A vibrating finishing beam hangs from a screed head on rubber bobbins, three at each end. This part carries one end's bobbins from a fixed lug; 80 are needed a year.

The datum is the middle of the beam's top face, with "back" towards the lug. The 40 mm bobbins have M8 threads and sit 10 mm back and 127 up, 44 forward and 75 up, and 61 forward and 65 down. The lug takes two M10 bolts, 87 mm back, at 67 and 113 up. The beam is 70 mm wide and 100 deep, with 8 mm flanges reaching 56 mm each way at its top and a 6 mm sole reaching 80 mm forward at its bottom. It shakes by up to 1.6 mm at 50 Hz. Its rake must adjust by 2 degrees each way. Drag puts about 50 N on the low bobbin, among splashing concrete.

All five fixings lie in parallel planes, so a single flat plate can reach over the beam and down its front without any weld to crack under vibration. I laser-cut it from 6 mm S355.

Its edge stays 8 mm from flange and web, five times the beam's movement. It reaches at least 18 mm from each bobbin's axis, so nearly the whole of each 40 mm face rests on it.

The narrowest part is the 20 mm leg beside the flange. The low bobbin's 50 N acts 114 mm below its top: 5.7 N m / 400 mm³ = 14 MPa.

For the rake, the lower M10 hole is round and the upper one is a slot with 2 mm each way. Over 46 mm between the bolts, that gives 2.5 degrees. The plate is powder-coated but bare where it is clamped, so that the bolts don't lose tension as paint creeps.

The part in CadQuery (millimetres):

```python
"""Bobbin arm. x runs forward from the beam's middle and y up; the beam's top face lies at y = 515."""

import cadquery as cq

CLEAR = {3: 3.4, 4: 4.5, 5: 5.5, 6: 6.6, 8: 9, 10: 11, 12: 13.5, 16: 17.5, 30: 31}
END_T = 6
FLOAT_Z = 415
FLOAT_W = 70
FLOAT_H = 100
FLOAT_FLANGE = 56
FLOAT_FLANGE_T = 8
HANGER_TOP = 668
BOBBINS, BOBBIN_RIM = [(-10, 642), (44, 590), (61, 450)], 20  # the low one holds the beam's pitch against the drag
ARM_BOLTS = [(-87, 582), (-87, 628)]
ARM_EDGE = 18
FLOAT_RAKE_SET = 2

FLOAT_TOP = FLOAT_Z + FLOAT_H


def saddle_outline(base, gap):
    """The edge of a plate that reaches over the beam, and round its flange down to the low bobbin."""
    (top_y, _), (_, middle_z), (_, low_z) = BOBBINS
    leg, front = FLOAT_FLANGE + gap, FLOAT_FLANGE + gap + BOBBIN_RIM
    return [(leg, base), (leg, FLOAT_TOP - FLOAT_FLANGE_T - gap), (FLOAT_W / 2 + gap, low_z + BOBBIN_RIM), (FLOAT_W / 2 + gap, low_z - BOBBIN_RIM), (front, low_z - BOBBIN_RIM),
            (front, middle_z + 10), (top_y + BOBBIN_RIM, HANGER_TOP), (top_y - BOBBIN_RIM, HANGER_TOP)]


(y, low), (_, high) = ARM_BOLTS
base = low - ARM_EDGE
arm = (
    cq.Workplane("XY")
    .polyline([*saddle_outline(base, 8), (y - ARM_EDGE, high + ARM_EDGE), (y - ARM_EDGE, base)])
    .close()
    .extrude(END_T)
    .edges("|Z")
    .fillet(5)
    .faces(">Z")
    .workplane(origin=(0, 0, 0))
    .pushPoints(BOBBINS)
    .hole(CLEAR[8])
    .pushPoints([(y, low)])
    .hole(CLEAR[10])
    .pushPoints([(y, high)])
    .slot2D(2 * FLOAT_RAKE_SET + CLEAR[10], CLEAR[10])
    .cutThruAll()
)

result = arm
```
